Four motor and encoder leads, 4 to 4.4 mm thick, pass through the hollow gearbox that rolls a robot's forearm. The gearbox's inner shaft spins at up to 1,800 rpm and would saw through them. Design the guard between the two.

Datum: the gearbox's output face; forward is toward the hand.

- Behind the face: a spinning bore of 36 mm, ending with a belt pulley at 86 mm. Screw heads on the pulley reach 89 mm.
- Ahead of the face: the forearm, with a recess 44.2 mm across and 3 mm deep, then a 32 mm hole through a wall that ends about 10 mm from the face.
- The forearm is screwed against the output face and turns with it, 170° each way.
- The leads twist and rub inside the guard, and must meet no sharp edge.
- Quantity: 400 a year.

The guard should turn with the forearm, so that the leads see only slow twisting. A collar, 44 mm across and 3 mm thick, fills the forearm's recess and is trapped by the output face when the forearm is screwed on. It needs no fastener.

The tube is 31.97 mm outside. That fits the forearm's 32 mm hole and leaves 2 mm all round inside the spinning bore. Its 27 mm bore gives four thin leads ample room to twist, with a 2.5 mm wall.

It reaches 94 mm back, 5 mm past the last screw heads, and 14 mm forward, past the cast wall. So the leads touch neither spinning metal nor the casting's edge. Both mouths are opened by a 1 mm chamfer.

Acetal is slippery against cable jackets and turns cleanly. I turn it from thick-walled tube, the long end first.

The model, in FreeCAD:

```python
"""J4 cable tube."""

import FreeCAD as App
import Part
from FreeCAD import Vector

LEAD_IN = 0.5
PLAY = 0.03
LARGE_PLAY = 0.04
J4_TUBE = (32, 27)
J4_TUBE_COLLAR = (44, 3)
J4_TUBE_L = (94, 14)


def turned(profile):
    """Revolved about the Z axis from corners (r, z)."""
    points = [Vector(r, 0, z) for r, z in profile]
    face = Part.Face(Part.makePolygon(points + points[:1]))
    return face.revolve(Vector(0, 0, 0), Vector(0, 0, 1), 360)


def spigot(d):
    return (d - (LARGE_PLAY if d > 100 else PLAY)) / 2


def from_profiles(outside, inside):
    return turned(outside + inside[::-1])


C = LEAD_IN
J4_CABLE_TUBE = ([(J4_TUBE[0] / 2 - C, -J4_TUBE_L[0]), (spigot(J4_TUBE[0]), C - J4_TUBE_L[0]), (spigot(J4_TUBE[0]), 0), (J4_TUBE_COLLAR[0] / 2, 0), (J4_TUBE_COLLAR[0] / 2, J4_TUBE_COLLAR[1]),
                  (spigot(J4_TUBE[0]), J4_TUBE_COLLAR[1]), (spigot(J4_TUBE[0]), J4_TUBE_L[1] - C), (J4_TUBE[0] / 2 - C, J4_TUBE_L[1])],
                 [(J4_TUBE[1] / 2 + 1, -J4_TUBE_L[0]), (J4_TUBE[1] / 2, 1 - J4_TUBE_L[0]), (J4_TUBE[1] / 2, J4_TUBE_L[1] - 1), (J4_TUBE[1] / 2 + 1, J4_TUBE_L[1])])

result = from_profiles(*J4_CABLE_TUBE)
Part.show(result)
```
